This upright is the left side of a lift's guide; heights count from the table it stands on, and distances to the rear from the line of the guide rail. Its inner face carries two rail carriages on the rail's line at 508 and 645 mm (four M4 threads each, 26 x 26 mm, 6 mm deep) and a screw drive's housing with four M6 threads 87 and 127 mm to the rear at 159 and 205 mm, while M8 screws come up through the table 123 and 59 mm to the rear and 5 mm to the front, and a tie plate is screwed to its rear edge 137 mm back with six M8 screws at 38, 128, 238, 378, 518 and 653 mm, all in a line 12.5 mm outside the inner face. Each carriage brings up to 3.4 kN in any level direction, the drive up to 2.6 kN upright, the room is 690 mm high, 28 mm outward and 25 mm to the front, and 100 are needed a year.

Everything meets this piece on one flat face and two edges, so a plain plate does the job. It is sawn from 6061 flat bar, 160 x 30 mm, milled to 157 x 25 x 678 mm, then drilled and tapped. The milling makes the inner face flat for the carriages, and the foot and rear edge square to it: a foot 0.1 mm out of square over its 25 mm would lean the plate by 2.6 mm at the upper carriage.

The edge threads set the thickness. An M8 thread in the middle of a 25 mm edge keeps 8.5 mm of metal on each side. Bending is mild: 3.4 kN on carriages 137 mm apart makes 466 N m, and over 157 x 25² / 6 = 16,400 mm³ that is 28 MPa. The tie plate adds the stiffness that a flat plate lacks.

The carriages' threads are only 6 mm deep, so the screws' reach must be sure. Their heads are sunk 5 mm, which leaves a grip of 20 mm, and an M4 x 25 then enters by 5 mm. The drive's M6 heads are sunk 7 mm, so the outer face stays clear. The feet are tapped 18 mm deep and the tie's threads 21 mm.

The model, in CadQuery:

```python
"""Left mast. Heights here count from the floor, with the table at z = 217. The rail's line is at x = 495, with the front toward +x,
and the inner face at y = 102, with outward toward +y."""

import cadquery as cq

BED_Z = 128
SEAT = 1  # depth of the seats milled for rails in the parts that carry them; this plate has no such seat
BED_SEAT_Z = BED_Z - SEAT
COLUMN_X = 495
RAIL_20 = dict(length=360, width=20, height=17.5, waist=14.6, hole=6, head=9.5, sink=8.5, top=30, gap=4.6, wide=44, long=77.5, steel=50.5, holes=(36, 32), thread=5, deep=7)
RAIL_15 = dict(length=610, width=15, height=15, waist=11, hole=4.5, head=7.5, sink=5.3, top=28, gap=4.3, wide=34, long=61.4, steel=39.4, holes=(26, 26), thread=4, deep=6)
TABLE_T = 15
SADDLE_Z = BED_SEAT_Z + RAIL_20["top"] + TABLE_T
TABLE_Z = SADDLE_Z + RAIL_20["top"] + TABLE_T
NUT_H = 32
Z_SCREW_Z = 436
MIDDLE = 150
MAST_BLOCK_ZS = (725, 862)
MAST_Y = MIDDLE / 2 - SEAT + RAIL_15["top"]
MAST_T = 25
MAST_X0 = COLUMN_X - 137
MAST_X1 = COLUMN_X + 20
MAST_TOP_Z = 895
TIE_SCREW_ZS = (255, 345, 455, 595, 735, 870)
PITCH = {3: 0.5, 4: 0.7, 5: 0.8, 6: 1, 8: 1.25, 10: 1.5, 12: 1.75, 16: 2, 20: 1.5, 30: 1.5}
CLEAR = {3: 3.4, 4: 4.5, 5: 5.5, 6: 6.6, 8: 9, 10: 11, 12: 13.5}
SOCKET = {3: 6.5, 4: 8.2, 5: 9.5, 6: 11, 8: 15}


def both(size):
    return (-size, size)


def tap(body, face, places, d, depth):
    """A blind thread, with its core hole three pitches deeper."""
    thread = face.pushPoints(places).circle(d / 2).extrude(depth)
    core = face.pushPoints(places).circle((d - PITCH[d]) / 2).extrude(depth + 3 * PITCH[d])
    return body.cut(thread).cut(core)


def counterbore(body, places, d, sink):
    """For socket screws through the plate at `places` (z, x), with their heads `sink` deep in the outer face."""
    outer = cq.Workplane("ZX", origin=(0, MAST_Y + MAST_T, 0))
    return body.copyWorkplane(outer).pushPoints(places).cboreHole(CLEAR[d], SOCKET[d], sink)


MAST_BLOCKS = [
    (z + dz, COLUMN_X + dx)
    for z in MAST_BLOCK_ZS
    for dz in both(RAIL_15["holes"][0] / 2)
    for dx in both(RAIL_15["holes"][1] / 2)
]
Z_DRIVE_X = COLUMN_X - MIDDLE / 2 - NUT_H
DRIVE_FEET = [(Z_SCREW_Z + dz, Z_DRIVE_X + dx) for dx in both(20) for dz in (-60, -14)]
MAST_FEET = [(x, MAST_Y + MAST_T / 2) for x in (372, 436, 500)]
TIE_SCREWS = [(MAST_Y + MAST_T / 2, z) for z in TIE_SCREW_ZS]

mast = cq.Workplane("XY", origin=(MAST_X0, MAST_Y, TABLE_Z)).box(
    MAST_X1 - MAST_X0, MAST_T, MAST_TOP_Z - TABLE_Z, centered=False
)
mast = counterbore(mast, MAST_BLOCKS, 4, MAST_T - 20)
mast = tap(mast, cq.Workplane("XY", origin=(0, 0, TABLE_Z)), MAST_FEET, 8, 18)
mast = tap(mast, cq.Workplane("YZ", origin=(MAST_X0, 0, 0)), TIE_SCREWS, 8, 21)
mast = counterbore(mast, DRIVE_FEET, 6, 7)

result = mast
```
